- The piece closes the underside of a foam wing over its spar and wiring. The foam will be recessed to suit, so that it ends flush.
- Datum: leading edge and inner end of the foam, which is 840 mm long.
- Spar: 22 mm tube, its axis 80 mm back and 12.5 mm above the underside, laid in from below.
- Two wire channels, 6 mm wide, run the full length at 60 and 100 mm back.
- An M4 screw that holds the wing on passes up through it 66 mm out, at the spar. Its 7.6 mm head bears on this piece.
- On the left wing, a probe's 2 mm lead comes out 256 mm out, 60 mm back.
- Room: the underside is flat from 50 mm back; a servo cover begins at 108 mm. The servo's pocket in the foam begins at 97 mm, from 390 to 450 mm out.
- Painted with the wing.
- 60 a year, for left and right wings.

Foam can't stand a screw head, and the groove and channels need a lid that glues well and paints like the rest. Plywood does all three, and a laser cuts it with its holes in one go.

The thickness follows from the spar: its axis is 12.5 mm up and its radius 11 mm, which leaves 1.5 mm. Strip and tube then touch, and the wing screw clamps ply against metal, with no foam between.

The strip runs from 52.2 to 107.8 mm behind the leading edge. That keeps it on the flat part of the underside, just short of the servo cover, with nearly 5 mm of glued land outside each channel. The servo pocket interrupts the rear land for 60 mm: there the strip's last 10.8 mm overhangs the pocket, held by the foam ahead of the channel and at both ends. It carries nothing at that place. It is 840 mm long, in one piece.

Two holes: 4.5 mm for the wing screw and 5 mm for the probe's lead. Turned over, the same strip fits the other wing; there the second hole is spare.

The model, in CadQuery:

```python
"""Spar strip. From the root outward along Y."""

import cadquery as cq

CLEARANCE = {3: 3.4, 4: 4.5, 5: 5.5, 6: 6.6, 8: 9, 10: 11}  # ISO 273, medium
FIREWALL = 490
NOSE = 335
REAR = -440
TAIL = -1080
HALF_WIDTH = [(TAIL, 22), (REAR, 60), (NOSE, 60), (FIREWALL, 30)]
RIB_T = 4
PANEL_L = 840
TIP_AERIAL_X = -60
ROOT_Y = HALF_WIDTH[1][1]
SPAR_X = -80
STRIP_X, SPAR_STRIP_T = (-108, -52), 1.5
WING_SCREW_Y = 130
PITOT_Y = 320

holes = [(SPAR_X, WING_SCREW_Y - ROOT_Y - RIB_T, CLEARANCE[4]), (TIP_AERIAL_X, PITOT_Y - ROOT_Y - RIB_T, 5)]

strip = (
    cq.Workplane("XY")
    .moveTo(STRIP_X[0] + 0.2, 0)
    .lineTo(STRIP_X[1] - 0.2, 0)
    .lineTo(STRIP_X[1] - 0.2, PANEL_L)
    .lineTo(STRIP_X[0] + 0.2, PANEL_L)
    .close()
    .extrude(SPAR_STRIP_T)
)
for x, y, d in holes:
    strip = strip.cut(cq.Workplane("XY").center(x, y).circle(d / 2).extrude(SPAR_STRIP_T))

result = strip
```
